This is the front half of a reacher's arm. It carries the jaws at one end and plugs into a socket at the other.

- Jaw end to socket stop: 297 mm. The socket takes the last 20 mm and fits a section 12 mm wide and 14 mm high.
- Positions count from the jaw end and from the face that is on top in use. 3 mm cross rivets sit at (12.5, 7.5) and (29.5, 7.5) for the fixed jaw, (58.5, 7.5) for a cord roller and (95, 11) for the moving jaw. The last two clamp bushes 9.6 mm long.
- A catch in the socket needs a 3.1 mm hole in one side, at (284, 7): the left side, seen from the socket end in use.
- Jaw, spring and a 1.8 mm cord go in from below. A snap-in cover with 0.7 mm radius beads, centred 8.5 mm from the top face, closes the rest.
- Folded, the taut cord bends over the socket end.
- Load: 4.5 N, 15 mm beyond the jaw end. Light weight matters, and the tool gets wet.
- 50,000 a year.

Moving jaw, spring and cord go in from below, so the section is an open channel. The 12 mm socket and the 9.6 mm bushes leave 1.2 mm for each wall, and the web gets the same, which suits an extrusion.

In 6063-T6 aluminium that is strong enough: 4.5 N x 292 mm = 1.3 N·m at the socket's mouth, and with a second moment of about 900 mm⁴ the open edges see about 13 MPa. Anodising protects it from damp.

The die also forms a groove 0.3 mm deep in each inner wall for the cover's beads, and rounds the corners. After sawing, the cross holes are drilled 3.1 mm through both walls in line, and the catch hole through one.

At the socket end the web has a notch 3 mm wide and 4.3 mm deep for the folded cord. A sawn edge would chafe it, so the notch is rounded to 1 mm on the inside, where the cord bends.

The part in CadQuery (millimetres):

```python
"""Front shaft."""

import cadquery as cq

CHANNEL_H, WEB_R, TIP_R = 14, 0.8, 0.4
CHANNEL_W, CHANNEL_WALL = 12, 1.2
INSIDE = CHANNEL_W / 2 - CHANNEL_WALL
BEAD_Y, BEAD_R, BEAD_H = 8.5, 0.7, 0.3  # grooves for the cover strips
FRONT_L = 297
FRONT_RIVETS = NOSE_RIVET_1, NOSE_RIVET_2, FRONT_GUIDE, JAW_PIVOT = (12.5, 7.5), (29.5, 7.5), (58.5, 7.5), (95, 11)
NOTCH_W, NOTCH_L, NOTCH_R = 3, 4.3, 1  # the folded cord crosses here, over a rounded edge
RIVET_HOLE = 3.1
LEAF_L = 13
DETENT_HOLE = (FRONT_L - LEAF_L, CHANNEL_H / 2)


def channel(length):
    """The channel along x, open towards +y."""
    inside = (
        cq.Workplane("XY", origin=(0, CHANNEL_WALL, 0))
        .box(length, CHANNEL_H, 2 * INSIDE, centered=(False, False, True))
    )
    beads = (
        cq.Workplane("YZ")
        .pushPoints([(BEAD_Y, side * (INSIDE + BEAD_H - BEAD_R)) for side in (-1, 1)])
        .circle(BEAD_R)
        .extrude(length)
    )
    return (
        cq.Workplane("XY")
        .box(length, CHANNEL_H, CHANNEL_W, centered=(False, False, True))
        .cut(inside)
        .edges("|X and (not <Y)")
        .fillet(TIP_R)
        .edges("|X and <Y")
        .fillet(WEB_R)
        .cut(beads)
    )


rivet_holes = (
    cq.Workplane("XY")
    .pushPoints(FRONT_RIVETS)
    .circle(RIVET_HOLE / 2)
    .extrude(CHANNEL_W, both=True)
)
detent_hole = (  # through one wall
    cq.Workplane("XY", origin=(*DETENT_HOLE, -CHANNEL_W / 2))
    .circle(RIVET_HOLE / 2)
    .extrude(INSIDE)
)
notch = (
    cq.Workplane("XZ", origin=(FRONT_L, 0, 0))
    .slot2D(2 * NOTCH_L, NOTCH_W)
    .extrude(-CHANNEL_WALL)
)

shaft = channel(FRONT_L).cut(rivet_holes).cut(detent_hole).cut(notch)

# the notch's edge on the inside of the web
notch_edge = cq.selectors.BoxSelector(
    (FRONT_L - NOTCH_L - 0.1, CHANNEL_WALL - 0.1, -NOTCH_W / 2 - 0.1),
    (FRONT_L + 0.1, CHANNEL_WALL + 0.1, NOTCH_W / 2 + 0.1),
    boundingbox=True,
)
result = shaft.edges(notch_edge).fillet(NOTCH_R)
```
